Please design the anticlockwise propeller (seen from above) for a small ducted quadcopter; two go on each craft, 24,000 a year.

It pushes onto a plain, hardened 1.5 mm shaft. Take the motor's top face as datum: the shaft stands 4.6 mm above it, and nothing else of the motor does. The duct's bore is 47 mm, and its lip ends 2.4 mm above the datum.

It has to lift 0.5 N at about 48,000 rpm and take 4.7 mN m at peak without slipping. Owners pull it off and replace it after crashes. Our moulder holds small bores to ±0.035 mm and wants walls of at least 1.0 mm in clear engineering plastics, edges excepted.

Slip is the first problem. I choose polycarbonate for its toughness in crashes, injection moulded. It bears only about 0.01 mm of lasting press on a 1.5 mm shaft, and the bore varies by more than that. So the bore is 1.6 mm, with three half-round ribs along it whose crests lie on 1.43 mm. They crush onto the shaft and spare the hub, which is 3.8 mm across and 5 mm tall. A 0.3 mm cone leads the shaft in.

Two swept blades span 45 mm, which leaves 1 mm to the duct's bore in plan. They are 8.3 mm in chord at mid-span, and 1.2 mm thick at the root, thinning to 1.05 mm to keep the moulder's wall. Only the last of the tip and the edges are thinner: an elliptical nose 0.8 mm long, and a tail bevelled to 0.3 mm.

Spinning, a blade of about 0.16 g centred at 11.5 mm pulls 46 N on a root of some 4.2 mm², or 11 MPa, and lift adds about 4. Polycarbonate yields near 60.

The part in CadQuery (millimetres):

```python
"""Propeller CCW."""

import cadquery as cq

SHAFT_D = 1.5
HUB_D, HUB_H = 3.8, 5
HUB_BORE, HUB_RIBS = 1.6, 3  # half-round crush ribs run along the whole bore and grip the shaft
HUB_PRESS = 0.07
HUB_CREST_D = SHAFT_D - HUB_PRESS
NOSE_L, TAIL_L, TAIL_R = 0.8, 1.5, 0.15  # elliptical leading edge; bevelled trailing edge and its radius
EDGE_SHARE = 0.3  # of a short chord, the most that either edge takes
BLADE = [(1.0, 1.3, 4.1, -1.0, 1.6, 1.2), (2.4, 2.3, 4.3, -1.6, 1.4, 1.15), (4.7, 3.7, 4.5, -2.8, 1.0, 1.1),
         (7.5, 4.6, 4.4, -3.3, 1.1, 1.05), (11, 5, 4.2, -2.8, 1.4, 1.05), (14.5, 5, 3.9, -2, 1.7, 1.05),
         (18, 4.7, 3.5, -1, 2, 1.05), (20.3, 4.3, 3.2, -0.4, 2.1, 1.05), (21.6, 3.7, 3, -0.1, 2.2, 1.05), (22.4, 2.2, 2.6, 0.2, 2.2, 0.7)]
CAMBER = 0.04


def blade_chord(row):
    x, lead_y, lead_z, trail_y, trail_z, _ = row
    return cq.Vector(x, lead_y, lead_z), cq.Vector(x, trail_y, trail_z)


def blade_section(row):
    """A cambered section of even thickness, with an elliptical nose and a tail that is bevelled from both faces."""
    lead, trail = blade_chord(row)
    along, chord, half = (trail - lead).normalized(), (trail - lead).Length, row[-1] / 2
    up, nose, tail = along.cross(cq.Vector(1, 0, 0)), min(NOSE_L, EDGE_SHARE * chord), min(TAIL_L, EDGE_SHARE * chord)

    def at(run, rise):
        return lead + along * run + up * (4 * CAMBER * run * (1 - run / chord) + rise)

    def heading(run):
        return (along + up * (4 * CAMBER * (1 - 2 * run / chord))).normalized()

    front, knee, end = nose, chord - tail, chord - TAIL_R
    edges = [cq.Edge.makeSpline([at(front, -half), lead, at(front, half)], [heading(front) * -1, up, heading(front)]),
             cq.Edge.makeThreePointArc(at(end, TAIL_R), trail, at(end, -TAIL_R))]
    for side in (1, -1):
        edges += [cq.Edge.makeThreePointArc(*(at(run, side * half) for run in (front, (front + knee) / 2, knee))),
                  cq.Edge.makeBezier([at(knee, side * half), at(knee, side * half) + heading(knee) * (tail * 0.3), at(end, side * TAIL_R)])]
    return cq.Wire.assembleEdges(edges)


def make_propeller_ccw():
    blade = cq.Workplane(obj=cq.Solid.makeLoft([blade_section(row) for row in BLADE]))
    hub = (
        cq.Workplane("XY")
        .circle(HUB_D / 2)
        .extrude(HUB_H)
        .edges("%CIRCLE")
        .chamfer(0.15)
        .rotate((0, 0, 0), (0, 0, 1), 90)
    )
    ribs = (
        cq.Workplane("XY")
        .polarArray(HUB_BORE / 2, 0, 360, HUB_RIBS)
        .circle((HUB_BORE - HUB_CREST_D) / 2)
        .extrude(HUB_H)
    )
    bore = cq.Workplane("XY").circle(HUB_BORE / 2).extrude(HUB_H).cut(ribs)
    lead_in = cq.Workplane(obj=cq.Solid.makeCone(HUB_CREST_D / 2 + 0.3, HUB_CREST_D / 2, 0.3))
    return (
        hub.union(blade)
        .union(blade.rotate((0, 0, 0), (0, 0, 1), 180))
        .cut(bore)
        .cut(lead_in)
    )


result = make_propeller_ccw()
```
